A powered fingertip hangs on its middle joint by two equal side plates, and 800 are needed a year. Take the joint's axis as datum, x toward the tip and y toward the palm side. The plate turns on a 2.96 mm bronze bush end at the datum. It is fixed to a motor block, 12.4 mm high, whose seat runs from x = 8.6 to 12.6 mm and has two 2 mm dowels at x = 10.4, y = ±4.3 mm and an M2 screw midway between them. On one side of the finger, a coupling link, 0.8 mm thick and 0.1 mm inside the plate, pulls on a 2.02 mm pin that the plate holds, 5.2 mm from the datum at 55° toward the palm side. A load of 0.4 kg on the pad puts 46 N on that pin, and a hard knock about 220 N, directed back toward the knuckle.

Three things meet in this flat part: a pivot, a pressed pin and a dowelled joint. All need hard, accurate holes close together. I cut it by laser from 1.2 mm spring-hard 301, then ream the holes for pivot, pin and dowels in a jig.

The outline is a 5.6 mm radius round the pivot that runs straight to the block's height and ends at x = 12.4 mm, just inside its seat. A lobe of 2.1 mm radius surrounds the link pin and leaves 1.1 mm of metal round it. In a knock, 220 N presses the 2 mm hole with 220 / (2 x 1.2) = 92 MPa on average. But the link pulls 0.4 + 0.1 + 0.6 = 1.1 mm beside the middle of the plate's thickness, so the pin also tilts in its hole, and the pressure at the hole's edge rises to 92 x (1 + 6 x 1.1 / 1.2) = 600 MPa. Spring-hard 301 yields only at some 1000 MPa, so the hole holds.

The dowels carry the shear, so the screw hole is a plain 2.1 mm and the screw only clamps. Both plates have the pin's hole although one stays empty, so a single part serves either side.

The part in FreeCAD (millimetres):

```python
"""Tip plate."""

import math
import FreeCAD as App
import Part
from FreeCAD import Vector

THUMB_SET_BACK = 18.5  # the thumb's tip is set back on its crank
SEAT = 3
EAR_T, EAR_R = 1.2, 5.6  # the fingertip's side plates
LINK_PIN = 2
TIP_CRANK = (5.2, 55)
MOUNT_H = 12.4
EAR_END, EAR_SCREW_X = 12.6, 10.4
EAR_DOWEL_Y = 4.3
EAR_DOWEL = 2
SLEEVE_BORE = 2.1


def polar(radius, angle):
    return radius * math.cos(math.radians(angle)), radius * math.sin(math.radians(angle))


def contour(circles):
    """The face inside a taut band round (x, y, radius) circles, counter-clockwise. A negative radius is a hollow."""
    headings = [math.atan2(b[1] - a[1], b[0] - a[0]) + math.asin((a[2] - b[2]) / math.dist(a[:2], b[:2])) for a, b in zip(circles, circles[1:] + circles[:1])]
    touch = lambda c, heading: Vector(c[0] + c[2] * math.sin(heading), c[1] - c[2] * math.cos(heading), 0)
    edges = []
    for k, circle in enumerate(circles):
        before, after = headings[k - 1], headings[k]
        sweep = (after - before) % math.tau - math.tau * (circle[2] < 0)
        if circle[2]:
            edges.append(Part.Arc(*(touch(circle, before + sweep * t) for t in (0, 0.5, 1))).toShape())
        edges.append(Part.LineSegment(touch(circle, after), touch(circles[(k + 1) % len(circles)], after)).toShape())
    return Part.Face(Part.Wire(edges))


def set_back(digit):
    return THUMB_SET_BACK if digit == "thumb" else 0


def tip_pin(digit):
    return polar(TIP_CRANK[0], TIP_CRANK[1] + set_back(digit))


EAR_DOWELS = [(EAR_SCREW_X, side * EAR_DOWEL_Y) for side in (1, -1)]
crank = tip_pin("index")

corner = MOUNT_H / 2 - 1
plate = contour([(0, 0, EAR_R), (EAR_END - 1.2, -corner, 1), (EAR_END - 1.2, corner, 1), (*crank, 2.1)]).extrude(Vector(0, 0, EAR_T))

holes = [((0, 0), SEAT), (crank, LINK_PIN)]
holes += [(dowel, EAR_DOWEL) for dowel in EAR_DOWELS]
holes.append(((EAR_SCREW_X, 0), SLEEVE_BORE))
for (x, y), diameter in holes:
    plate = plate.cut(Part.makeCylinder(diameter / 2, EAR_T + 2, Vector(x, y, -1)))

result = plate
Part.show(result)
```
